The main board of a robotic mower lies in an open bay in the chassis. This part closes the bay and lets the cables out. Measure in mm from the middle of the bay, with z 0 at its rim.
- Rim: 180 × 120 on its centre line, corner radius 8. A foam gasket, 184 × 124 outside and 4.5 wide, lies on it and is squeezed to 2.
- Six screw bosses, tops at z 2: (±98.5, ±40) and (0, ±68.5), for 4.2 mm screws.
- The board's upper face is at z -11.4. Plugs and cable bends need at least 38 above it.
- Cables leave upward through four grommets at (-68, -14), (-8, -38), (-58, 28) and (64, 0), each for a 22 hole in a 2.5 wall.
- A buzzer at (62, 38) needs a membrane vent above it, for a 14 hole in the same wall.
- Rain drips on it. 20,000 a year, without slides in the mould.

The lid has to press evenly on foam and still give the cables height. I make it a PP box with a 2.5 mm wall, the thickness that the grommets and the vent snap into.

Its roof is at z 34 outside and 31.5 inside, which leaves about 43 mm above the board. The box is 175 × 115 mm inside, so its wall stands over the inner half of the gasket, and a 2.5 mm flange spreads out from there over the rest.

A thin lip hangs from the flange's edge, 0.2 mm outside the foam. It keeps the gasket in place at assembly and ends 0.5 mm below the rim, so drips fall outside the joint.

The six ears are 3 mm thick and rest on the bosses. The bosses set the squeeze, and the fitter can't overtighten the foam. All five holes are in the roof and draw with the mould.

CAD program (CadQuery, mm):

```python
"""Electronics lid, drawn in the mower's coordinates: the brief's zero, the middle of the bay at its rim, is at (306, 86, 119)."""

import math
import cadquery as cq

WALL = 3
THIN = 2.5
CLEAR = 4.6
GROMMET_HOLE, VENT_HOLE = 22, 14  # every plug of the harness passes a grommet's hole
FOAM = 3
FOAM_SQUEEZE = 1
BAY_AT, BAY, BAY_TOP_Z = (306, 86), (180, 120), 119
LID_Z, LID_TOP_Z = BAY_TOP_Z + FOAM - FOAM_SQUEEZE, 153
LID_END_SCREWS = [(BAY_AT[0] + i * (BAY[0] / 2 + 8.5), BAY_AT[1] + j * 40) for i in (-1, 1) for j in (-1, 1)]
LID_SIDE_SCREWS = [(BAY_AT[0], BAY_AT[1] + j * (BAY[1] / 2 + 8.5)) for j in (-1, 1)]
BUZZER_AT = (62, 38)
LID_GROMMETS = {"battery": (-68, -14), "blade": (-8, -38), "rear": (-58, 28), "front": (64, 0)}


def panel_of(size, radius, grown=0.0):
    """A rectangle with round corners."""
    return cq.Sketch().rect(size[0] + 2 * grown, size[1] + 2 * grown).vertices().fillet(radius + grown)


def drafted(sketch, z0, z1, draft=1.0):
    """The outline at z0, drawn to z1 and narrowing by its draft."""
    return cq.Workplane("XY", origin=(*BAY_AT, z0)).placeSketch(sketch).extrude(z1 - z0, taper=draft)


def ear(at, outward):
    """An ear for a screw, widening toward its root in the wall."""
    r, root_r, reach = 5.5, 8, 11
    c = (root_r - r) / reach
    s = math.sqrt(1 - c * c)
    return (
        cq.Workplane(cq.Plane(origin=(*at, LID_Z), xDir=(*outward, 0), normal=(0, 0, 1)))
        .moveTo(r * c, -r * s)
        .threePointArc((r, 0), (r * c, r * s))
        .lineTo(root_r * c - reach, root_r * s)
        .threePointArc((-reach - root_r, 0), (root_r * c - reach, -root_r * s))
        .close()
        .moveTo(0, 0)
        .circle(CLEAR / 2)
        .extrude(WALL)
    )


# A box that is open below, with ears for its screws
inside = (BAY[0] - 5, BAY[1] - 5)
lid = drafted(panel_of(inside, 5.5, THIN), LID_Z, LID_TOP_Z).faces(">Z").edges().fillet(3.5)
for x, y in LID_END_SCREWS:
    lid = lid.union(ear((x, y), (math.copysign(1, x - BAY_AT[0]), 0)))
for x, y in LID_SIDE_SCREWS:
    lid = lid.union(ear((x, y), (0, math.copysign(1, y - BAY_AT[1]))))
room = drafted(panel_of(inside, 5.5), LID_Z, LID_TOP_Z - THIN).faces(">Z").edges().fillet(1)
lid = lid.cut(room)

# The flange, with a lip round the gasket
flange = drafted(panel_of(BAY, 8, 3.6), LID_Z - THIN, LID_Z + THIN).cut(
    drafted(panel_of(BAY, 8, -1), LID_Z, LID_Z + THIN, 0)
)
lid = lid.union(flange).cut(drafted(panel_of(BAY, 8, 2.2), LID_Z - THIN, LID_Z, 0))

# Holes for the grommets, and for the vent over the buzzer
top = cq.Workplane("XY", origin=(*BAY_AT, LID_TOP_Z))
lid = lid.cut(top.pushPoints(list(LID_GROMMETS.values())).circle(GROMMET_HOLE / 2).extrude(-THIN))
lid = lid.cut(top.pushPoints([BUZZER_AT]).circle(VENT_HOLE / 2).extrude(-THIN))

result = lid
```
